A frameless motor's rotor is bonded onto a hollow steel shaft, with one face against a collar. We want something behind its other face, so that the rotor can't creep along the shaft if its bond weakens.

Measure from the rotor's free face. The shaft's seat is 21.95 mm in diameter and goes on for 3.5 mm, where a ball bearing begins. The rotor's steel ring has a 22 mm bore and is at least 31 mm outside; windings stand round it from 31.8 mm outward. The part turns at 3,000 rpm beside magnets.

The rotor weighs up to 135 g. Count on a 50 g knock in transport, about 66 N along the shaft; motor torque doesn't pass through here. Two motor sizes share the part, 6,000 a year in all.

A plain ring bonded to the shaft is enough. Its 22 mm bore slides over the seat with 0.05 mm for the adhesive. At 3 mm long, less its chamfers, it has π × 22 × 2.4 = 166 mm² of bond, and 66 N loads that with 0.4 MPa. It also stays 0.5 mm short of the bearing.

The outside is 26 mm, which puts 1.4 mm of flat face behind the rotor's steel and keeps well inside the windings. I make it of 6061, which the magnets don't pull.

It is turned from bar and parted off, then faced in soft jaws so that it lies flat on the rotor. The edges are chamfered 0.3 mm, which lets it start over the shaft without scraping the adhesive off.

CAD program (CadQuery, mm):

```python
"""Rotor sleeve."""

import cadquery as cq

ROTOR_SEAT = 22
END_TURNS = 3

result = (
    cq.Workplane("XY")
    .circle(26 / 2)
    .circle(ROTOR_SEAT / 2)
    .extrude(END_TURNS)
    .faces("<Z or >Z")
    .edges()
    .chamfer(0.3)
)
```
